A welding robot's forearm joins its roll drive to its bending wrist. Origin: wrist centre, x forward along the roll axis, y left, z up. At x −403 the roll reducer bolts on: 70 mm spigot, twelve M5 on a 132 mm circle. At y 56 the bend reducer sits on the left, with a 78 mm body, 96 mm flange and eight M4 on 87 mm. A separate arm, screwed on at y −56, bears the wrist's right side. Two motors, 60 mm square and 100 mm long, lie across at x −324, z 60 and x −241, z 54, and need belt take-up. An 18 mm torch cable arrives along the roll axis and needs slack and no sharp edges. The plastic sleeve round it is pressed into the root, 44 mm wide, and is turned by two flats, 48 mm apart, on its flange. The motors' leads pass two sockets under the motors, at x −312, y −25 and x −229, y 25, each over a 22 mm hole and on two M4, 34 mm apart. A belt cover closes the left side at y 69 with eleven M4. The wrist sweeps 125 mm about the origin. Loads are 10 kg held 200 mm beyond it and 108 N·m of roll; 300 a year.

This weight hangs far out on the robot, so it is aluminium, sand-cast round one core. The casting has a single prong, on the left, 13 mm thick outside its hub. With the right side open, the wrist goes in sideways before the separate arm closes it. The load alone bends the root with 10 × 9.81 × 0.6 = 59 N·m, or 4 × 59 / (12 × 0.132) = 150 N on the most loaded screw, so M5 threads 13 mm deep are ample. The motors stand in 68 x 66 mm windows above the roll axis, with milled seats on which their mountings can slide. That leaves the throat below free for the cable's slack. Where the cable passes under the motor box's front edge, the core forms a 30 mm radius between two flanks that keep it from slipping off. The slack can also rub on the rim of the throat's open underside when the forearm rolls, and a sharp edge there would wear through its jacket, so the core rounds that rim to 3 mm. The rim's outer edge, where the core leaves the mould, is ground to 2 mm as the flash comes off. The bend reducer's pilot is bored 78 H7. Dowel holes for the separate arm are reamed together with it, once it is aligned.

The model, in FreeCAD:

```python
"""Forearm."""

import math
import FreeCAD as App
import Part
from FreeCAD import Vector


def polar(r, angle, at=(0, 0)):
    return at[0] + r * math.cos(math.radians(angle)), at[1] + r * math.sin(math.radians(angle))


def ring(circle, count, start=0, at=(0, 0)):
    """Places on a bolt circle."""
    return [polar(circle / 2, start + 360 * k / count, at) for k in range(count)]


def four(u, v, at=(0, 0)):
    """The corners of a rectangle."""
    return [(at[0] + a * u, at[1] + b * v) for a, b in ((1, 1), (-1, 1), (-1, -1), (1, -1))]


def rounded(u0, u1, v0, v1, r):
    """A rectangle as the four circles in its corners. Outlines are lists of circles (u, v, r); a negative r is a hollow."""
    return [(u1 - r, v1 - r, r), (u0 + r, v1 - r, r), (u0 + r, v0 + r, r), (u1 - r, v0 + r, r)]


FORE = 640  # along the roll axis to the wrist centre
CENTRE = (0, 0)
DRAFT = 1.5
SLOPE = math.tan(math.radians(DRAFT))
STOCK = 2.5  # on cast faces that are machined
PRINT = 30  # length of a core's print
LEAD = 0.6  # lead-in of seats and spigots
PITCH = {3: 0.5, 4: 0.7, 5: 0.8, 6: 1, 8: 1.25, 10: 1.5}
MARK_W, MARK_DEEP = 2, 1.2  # a line on either side of each joint: they meet at its zero
SW5_FLANGE = 96
SW5_BODY = 78
SW5_FLANGE_AT = 16  # from the output face
SW5_CIRCLE, SW5_COUNT, SW5_SCREW = 87, 8, 4
SW4_FLANGE = 142
SW4_SPIGOT = 70
SW4_LENGTH = 42
SW4_CIRCLES = (132, 96, 53)
BELT_PITCH = 5
MOTOR_TEETH = 24
BEND_TEETH = 28
WRIST_TEETH = 32
J5_BELT = 790
J6_BELT = 635


def pitch_r(teeth):
    return teeth * BELT_PITCH / (2 * math.pi)


def centres(length, teeth):
    """The distance at which a belt lies taut between the motor's pulley and one of so many teeth."""
    small, big, c = pitch_r(MOTOR_TEETH), pitch_r(teeth), length / 2
    for _ in range(20):
        lean = math.asin((big - small) / c)
        c = (length - math.pi * (big + small) - 2 * lean * (big - small)) / (2 * math.cos(lean))
    return c


J4_SEAT = 195
TENSION = 2
ROLL_SLEEVE = 44
ROLL_SLEEVE_BORE = 40
ROLL_SLEEVE_SEAT = 21
ROLL_SLEEVE_FLANGE = (54, 3.5, 6.5)
ROLL_FLATS, ROLL_FLATS_PLAY = 48, 0.3  # across two flats on that flange, by which the forearm turns the sleeve
NECK_X = J4_SEAT + SW4_LENGTH - FORE
ARCH = [(0, 0, 58), (-300, -196, 301), (-341, 62, 42), (-369, 0, 14), (-350, 10, 24), (-285, -48, -60), (-290, -494, -501)]
FAR_ARCH, NUBS = [(0, 0, 53), *ARCH[1:]], [[(*polar(57, angle), 8), (*polar(40, angle), 14)] for angle in (0, 95)]  # the prong has two ears for its cover's screws
NECK = [(NECK_X + 12, -72, 72, -72, 72, 2), (-365, -71, 64, -66, 65, 2.1), (-335, -69, 54, -59, 60, 2.2), (-290, -66, 48, -54, 57, 2.4), (-215, -62, 44, -53, 55, 2.6)]
MOUTH = [(-322, -48, 14), (-362, -108, 6), (-176, -108, 6), (-176, 4, 6), (-246, 1, 5)]
PRONG_IN = 56
PRONG_OUT = 69
PRONG_HUB = 44.5
BOX_END, BOX_FLOOR, WINDOW = -180, 16, (34, 33)  # the motor box
SADDLE_R, SADDLE_HALF, SADDLE_FLANK, SADDLE_BLEND = 30, 26, 13, 12  # the box's lower front edge, over which the torch cable slides as J5 bends
RIM_R = 3  # on the rim of the throat's open underside; its outer edge is ground to 2 with the flash: a note of the drawing, not modelled
J5_MOTOR = (-math.sqrt(centres(J5_BELT, BEND_TEETH) ** 2 - 60**2), 60)
J6_MOTOR = (-math.sqrt(centres(J6_BELT, WRIST_TEETH) ** 2 - 54**2), 54)
WRIST_SOCKETS, LEAD_HOLE, WRIST_SOCKET_EARS = [(J5_MOTOR[0] + 12, -25), (J6_MOTOR[0] + 12, 25)], 22, [(-17, 0), (17, 0)]  # they close the holes in the throat's roof that the motors' plugs pass
PLATE_BODY = 31
PLATE_EARS = (48, 19)
PLATE_HOLES = (40.5, 11)
RIM_SCREWS = [(-375, 14), (-345, 97), (-245, 93), (-130, 72), (-58, -32), (-168, -2), (-283, 19), (-358, -6)]
FAR_SCREWS = [*RIM_SCREWS, (-40, 54), *[nub[0][:2] for nub in NUBS]]
SUPPORT_DOWEL, DOWEL_SEAT = (6, 20), 7.5  # the support arm finds its place on its bearing and is screwed tight; only then are both drilled and reamed, as one
SUPPORT_SCREWS = [(-370, 32), (-369, 72), (-345, 19), (-312, 19), (-187, 21), (-190, 81)]
SUPPORT_DOWELS = [(-329, 20), (-200, 20)]
J5_FACE = 40
J5_SEAT = J5_FACE + SW5_FLANGE_AT


def outline(circles, inset=0):
    """A closed wire drawn counter-clockwise round circles, like a belt."""
    discs = [(Vector(u, v, 0), r - inset) for u, v, r in circles]
    if len(discs) == 1:
        return Part.Wire([Part.Circle(discs[0][0], Vector(0, 0, 1), discs[0][1]).toShape()])

    def touch(disc, angle):
        return disc[0] + Vector(math.cos(angle), math.sin(angle), 0) * disc[1]

    angles = []
    following = discs[1:] + discs[:1]
    for (a, ra), (b, rb) in zip(discs, following):
        way = b - a
        angles.append(math.atan2(way.y, way.x) - math.acos((ra - rb) / way.Length))
    edges = []
    for disc, after, angle, leave in zip(discs, following, angles, angles[1:] + angles[:1]):
        if after[1] > 0:
            sweep = (leave - angle) % (2 * math.pi)
        else:
            sweep = -((angle - leave) % (2 * math.pi))
        end = touch(after, angle)
        edges.append(Part.LineSegment(touch(disc, angle), end).toShape())
        edges.append(Part.Arc(end, touch(after, angle + sweep / 2), touch(after, leave)).toShape())
    return Part.Wire(edges)


def across(axis, level):
    """The sketch plane across an axis: x and y across Z, x and z across Y, y and z across X."""
    return {
        "X": App.Placement(Vector(level, 0, 0), App.Rotation(Vector(1, 1, 1), 120)),
        "Y": App.Placement(Vector(0, level, 0), App.Rotation(Vector(1, 0, 0), 90)),
        "Z": App.Placement(Vector(0, 0, level), App.Rotation()),
    }[axis]


def prism(circles, axis, low, high, inset=0):
    """An outline extruded straight along an axis."""
    wire = outline(circles, inset).transformed(across(axis, low).toMatrix())
    return Part.Face(wire).extrude(Vector(*[(high - low) * (axis == a) for a in "XYZ"]))


def drafted(circles, axis, low, mid, high, inset=0):
    """An outline that is widest at the parting, mid, and narrows toward low and high."""
    levels = sorted({low, mid, high})
    wires = [outline(circles, inset + abs(v - mid) * SLOPE).transformed(across(axis, v).toMatrix()) for v in levels]
    return Part.makeLoft(wires, True, True)


def spot(side, at, level):
    """The place at two coordinates and a level, with its z toward that side ("+Z", "-Y" ...)."""
    plane = across(side[1], level)
    way = Vector(*[int(side[0] + "1") * (side[1] == a) for a in "XYZ"])
    x_dir = plane.Rotation.multVec(Vector(1, 0, 0))
    return App.Placement(plane.multVec(Vector(at[0], at[1], 0)), App.Rotation(x_dir, way.cross(x_dir), way, "ZXY"))


def turned(steps, place):
    """A solid of revolution from its half section (diameter, level)."""
    points = [Vector(d / 2, 0, level) for d, level in steps]
    section = Part.Face(Part.makePolygon(points + points[:1]))
    return section.revolve(Vector(0, 0, 0), Vector(0, 0, 1), 360).transformed(place.toMatrix())


def shaft(steps, axis="Z", at=(0, 0)):
    """The same along an axis, solid to it."""
    return turned([(0, steps[0][1]), *steps, (0, steps[-1][1])], spot("+" + axis, at, 0))


def block(x0, x1, y0, y1, z0, z1):
    return Part.makeBox(x1 - x0, y1 - y0, z1 - z0, Vector(x0, y0, z0))


def section(x, z0, z1, y0, y1, n):
    """An oval across X that is longest at y = 0; n: 2 an ellipse, 4 nearly square. Both halves lean in, for the draft."""
    z, half, edges = (z0 + z1) / 2, (z1 - z0) / 2, []
    for wide in (y0, y1):
        turns = [math.pi * k / 12 for k in range(13)]
        reach = [(abs(math.cos(t)) ** n + abs(math.sin(t)) ** n) ** (-1 / n) for t in turns]
        lean = 3 * SLOPE * abs(wide)
        points = [Vector(x, wide * r * math.sin(t), z + (half - lean * r * math.sin(t)) * r * math.cos(t)) for t, r in zip(turns, reach)]
        curve = Part.BSplineCurve()
        curve.interpolate(
            Points=points,
            InitialTangent=Vector(0, wide, -lean),
            FinalTangent=Vector(0, -wide, -lean),
            Parameters=[float(k) for k in range(13)],
        )
        edges.append(curve.toShape())
    return Part.Wire(edges)


def moved(places, at):
    return [(u + at[0], v + at[1]) for u, v in places]


def deeper(side, level, depth):
    return level - depth if side[0] == "+" else level + depth


def flat(side, zone, top, floor, cutter=20):
    """A face or pocket milled over zone (u0, u1, v0, v1); its corners have the radius of the cutter."""
    return [prism(rounded(*zone, cutter / 2), side[1], *sorted((deeper(side, top, -0.5), floor)))]


def bore(side, places, d, top, floor, fit=False):
    """A round seat, recess or spot face; a fit is H7 and has a lead-in."""
    mouth = [(d + 2 * LEAD + 1, 0.5), (d, -LEAD)] if fit else [(d, 0.5)]
    deep = abs(top - floor)
    return [turned([(0, 0.5), *mouth, (d, -deep), (0, -deep)], spot(side, at, top)) for at in places]


def mark(side, at, angle, radii, top):
    """An engraved line on a ray from a joint's axis, between two radii."""
    places = [polar(r, angle, at) for r in radii]
    return [prism([(*place, MARK_W / 2) for place in places], side[1], *sorted((deeper(side, top, -1), deeper(side, top, MARK_DEEP))))]


def dowel_hole(side, places, d, top, floor):
    """Blind holes that are drilled and reamed in a jig, and end in a twist drill's point."""
    deep, drill = abs(top - floor), d - 0.2
    steps = [(0, 0.5), (d, 0.5), (d, -deep), (drill, -deep), (0, -deep - 0.3 * drill)]
    return [turned(steps, spot(side, at, top)) for at in places]


def tap(side, places, size, top, deep, through=False):
    """Tapped holes, drilled three pitches further; through ones are as deep as their wall."""
    pitch = PITCH[size]
    core = round(size - pitch + 0.01, 1)
    drilled = round(deep + (5 if through else 3) * pitch, 1)
    steps = [(0, 0.5), (size, 0.5), (size, -deep), (core, -deep), (core, -drilled), (0, -drilled - 0.18 * core)]
    return [turned(steps, spot(side, at, top)) for at in places]


SW4_OUTPUT_HOLES = ring(SW4_CIRCLES[0], 12, 15)


def plate_zones(at, play):
    """The two rectangles of a motor plate, with play round them."""
    return [(at[0] - u - play - TENSION, at[0] + u + play + TENSION, at[1] - v - play, at[1] + v + play) for u, v in ((PLATE_BODY, PLATE_BODY), PLATE_EARS)]


def forearm_skin():
    skin = drafted(FAR_ARCH, "Y", -PRONG_IN - STOCK, 0, PRONG_OUT + STOCK, inset=-PRONG_OUT * SLOPE)
    skin = skin.fuse([drafted(nub, "Y", 0, 0, PRONG_OUT + STOCK, inset=-PRONG_OUT * SLOPE) for nub in NUBS])
    skin = skin.fuse(Part.makeLoft([section(*row) for row in NECK], True, False, False, 8))
    flange = prism([(0, 0, 74)], "X", NECK_X - 10, -380).common(drafted(rounded(NECK_X - 4, -385, -100, 100, 4), "Y", -80, 0, 80))
    return skin.fuse(flange).removeSplitter()


def saddle_room():
    """Rounds the motor box's lower front edge between two flanks, which keep the torch cable on it."""
    x, z, d, half = BOX_END - SADDLE_R, BOX_FLOOR + SADDLE_R, 2 * SADDLE_R, SADDLE_HALF + SADDLE_FLANK
    saddle = shaft([(d + 2 * SADDLE_FLANK, -half), (d, -SADDLE_HALF), (d, SADDLE_HALF), (d + 2 * SADDLE_FLANK, half)], "Y", (x, z))
    waist = [e for e in saddle.Edges if isinstance(e.Curve, Part.Circle) and abs(e.Curve.Radius - SADDLE_R) < 0.01]
    return block(x, BOX_END, -half, half, BOX_FLOOR, z).cut(saddle.makeFillet(SADDLE_BLEND, waist))


def throat_room():
    """The throat and its open underside, whose rim is rounded for the torch cable's slack."""
    throat = shaft([(80, -384), (96, -372), (91.6, -150)], "X")
    throat = throat.rotated(Vector(0, 0, 0), Vector(1, 0, 0), 90).translated(Vector(0, 0, -8))  # turned so that its seam lies above the roof, clear of the rim
    room = throat.fuse(prism(MOUTH, "Y", -80, 80)).common(block(-400, BOX_END + 3, -90, 90, -120, BOX_FLOOR))
    room = room.removeSplitter().Solids[0]
    rim = []
    for e in room.Edges:
        c = e.CenterOfMass
        if -350 < c.x < BOX_END and abs(c.y) < 50 and c.z < BOX_FLOOR - 1:
            rim.append(e)
    return room.makeFillet(RIM_R, rim).cut(prism(FAR_ARCH, "Y", PRONG_IN, 90, inset=-3))


def forearm_room():
    """The throat and the saddle for the torch cable, the gap beside the prong, and the motors' windows with a hole for each lead."""
    rooms = [
        shaft([(ROLL_SLEEVE_BORE - 2, NECK_X - 4 - PRINT), (ROLL_SLEEVE_BORE - 2, -380), (28, -358)], "X"),
        block(BOX_END, 80, -80, PRONG_IN, -100, 120).cut(shaft([(106, PRONG_HUB), (109, PRONG_IN + 1)], "Y")),
        saddle_room(),
        prism([(0, 0, SW5_BODY / 2 - 3)], "Y", 40, PRONG_OUT + PRINT),
    ]
    for (x, z), socket in zip((J5_MOTOR, J6_MOTOR), WRIST_SOCKETS):
        rooms.append(prism(rounded(x - WINDOW[0], x + WINDOW[0], z - WINDOW[1], z + WINDOW[1], 6), "Y", -PRONG_IN - PRINT, PRONG_OUT + PRINT))
        rooms.append(prism([(*socket, LEAD_HOLE / 2)], "Z", 5, z))
    room = throat_room()
    for other in rooms:
        room = room.fuse(other)
    return room.removeSplitter()


ROLL_POCKET = (ROLL_SLEEVE_FLANGE[0] + 1) / 2, (ROLL_FLATS + ROLL_FLATS_PLAY) / 2
FOREARM_CUTS = [
    [
        # rim
        *flat("+Y", (-385, 150, -80, 130), PRONG_OUT + 4, PRONG_OUT, 63),
        # seat of the J5 motor plate
        *[solid for zone in plate_zones(J5_MOTOR, 1) for solid in flat("+Y", zone, PRONG_OUT, PRONG_IN, 10)],
        # recess for the J5 reducer
        *bore("+Y", [CENTRE], SW5_FLANGE + 1, PRONG_OUT, J5_SEAT),
        # J5 reducer pilot
        *bore("+Y", [CENTRE], SW5_BODY, J5_SEAT, PRONG_HUB - 1, fit=True),
        # J5 reducer screws
        *tap("+Y", ring(SW5_CIRCLE, SW5_COUNT, 180 / SW5_COUNT), SW5_SCREW, J5_SEAT, 13),
        # motor plate screws
        *tap("+Y", four(*PLATE_HOLES, J5_MOTOR), 4, PRONG_IN, 9),
        # cover screws
        *tap("+Y", FAR_SCREWS, 4, PRONG_OUT, 8),
    ],
    [
        # seat of the support arm
        *flat("-Y", (-384.5, -160, -17, 120), -PRONG_OUT - 2, -PRONG_IN, 20),
        # zero of J5
        *mark("-Y", CENTRE, 90, (44, 56), PRONG_HUB),
        # support arm screws
        *tap("-Y", SUPPORT_SCREWS, 5, -PRONG_IN, 11),
        # motor plate screws
        *tap("-Y", four(*PLATE_HOLES, J6_MOTOR), 4, -PRONG_IN, 9),
    ],
    [
        # flange
        *bore("-X", [CENTRE], 156, NECK_X - 4, NECK_X),
        # J4 pilot
        *bore("-X", [CENTRE], SW4_SPIGOT, NECK_X, NECK_X + 4, fit=True),
        # pocket for the sleeve's flange
        *flat("-X", (-ROLL_POCKET[0], ROLL_POCKET[0], -ROLL_POCKET[1], ROLL_POCKET[1]), NECK_X + 4, NECK_X + ROLL_SLEEVE_FLANGE[2], 12),
        # sleeve seat
        *bore("-X", [CENTRE], ROLL_SLEEVE, NECK_X + ROLL_SLEEVE_FLANGE[2], NECK_X + ROLL_SLEEVE_SEAT, fit=True),
        # zero of J4
        *mark("-X", CENTRE, 90, (SW4_FLANGE / 2 - 2, 77), NECK_X),
        # J4 output screws
        *tap("-X", SW4_OUTPUT_HOLES, 5, NECK_X, 13),
    ],
]
DOWEL_HOLES = dowel_hole("-Y", SUPPORT_DOWELS, SUPPORT_DOWEL[0], -PRONG_OUT, DOWEL_SEAT + 1 - PRONG_IN)  # through the support arm into the forearm
ROOF_TAPS = []  # socket screws
for at, (_, z) in zip(WRIST_SOCKETS, (J5_MOTOR, J6_MOTOR)):
    ROOF_TAPS += tap("-Z", moved(WRIST_SOCKET_EARS, at), 4, BOX_FLOOR, z - WINDOW[1] - BOX_FLOOR, through=True)

forearm = forearm_skin().cut(forearm_room())
for cuts in [*FOREARM_CUTS, ROOF_TAPS, DOWEL_HOLES]:
    forearm = forearm.cut(cuts)

result = forearm.removeSplitter()
Part.show(result)
```
